Splash water must not enter an outdoor plug along its cable, a round rubber one of anything from 15.5 to 34.5 mm, at -25 to +40 °C. The seal sits in the housing's tail, in a 57.4 mm bore that narrows in a cone to 51 mm over the last 4 mm; from the cone's small end, a flat ring with a 37 mm hole stands 15 mm away and is driven up to 4 mm closer by a nut tightened to 15 Nm. One fits each plug, 20,000 a year, and the fitter should not need a choice of seals.

Weather and cold call for EPDM. The part is pressed in a two-part mould.

The outside copies the seat: 57.4 mm across, with the 4 mm cone at the front. When the ring advances, the cone turns part of its push inwards, onto the sheath. The grommet is 15.5 mm long against 15 mm of room, so it is nipped by 0.5 mm from the start.

One fixed bore can't stretch from 15.5 to 34.5 mm. The solid body has a 31 mm bore, and inside it stand three concentric rings, giving 25.5, 20 and 14.5 mm. The fitter cuts out rings until the largest bore at least 1 mm smaller than his cable is left.

The rings are 9 mm long and 1.75 mm thick, joined by webs only 1 mm thick, so a knife follows the web. The seal on the thinnest cable, where the push has to close the gaps between the rings, needs testing.

The model, in CadQuery:

```python
"""Grommet, round the z axis. The cone's small end is at z = -112, and the flat ring stands behind it at z = -127."""

import cadquery as cq

SEAT_R, SEAT_LIP_R, SEAT_Z, SEAT_CONE_Z = 28.7, 25.5, -112, -116
THRUST_Z, GROMMET_NIP, GROMMET_BORES = -127, 0.5, (14.5, 20, 25.5, 31)  # each bore stretches over cables 1 to 6.5 larger
GROMMET_Z = THRUST_Z - GROMMET_NIP

bore_r = GROMMET_BORES[-1] / 2
mid_z = (SEAT_Z + GROMMET_Z) / 2

grommet = (
    cq.Workplane("XZ")
    .polyline([(bore_r, SEAT_Z), (bore_r, GROMMET_Z), (SEAT_R, GROMMET_Z), (SEAT_R, SEAT_CONE_Z), (SEAT_LIP_R, SEAT_Z)])
    .close()
    .revolve(360, (0, 0, 0), (0, 1, 0))
)

# Rings on a thin web, cut out to suit the cable
web = (
    cq.Workplane("XY", origin=(0, 0, mid_z - 0.5))
    .circle(bore_r + 1)  # runs 1 into the body
    .circle(GROMMET_BORES[0] / 2)
    .extrude(1)
)
grommet = grommet.union(web)
for bore, next_bore in zip(GROMMET_BORES, GROMMET_BORES[1:]):
    ring = (
        cq.Workplane("XY", origin=(0, 0, mid_z - 4.5))
        .circle(next_bore / 2 - 1)
        .circle(bore / 2)
        .extrude(9)
    )
    grommet = grommet.union(ring)

result = grommet
```
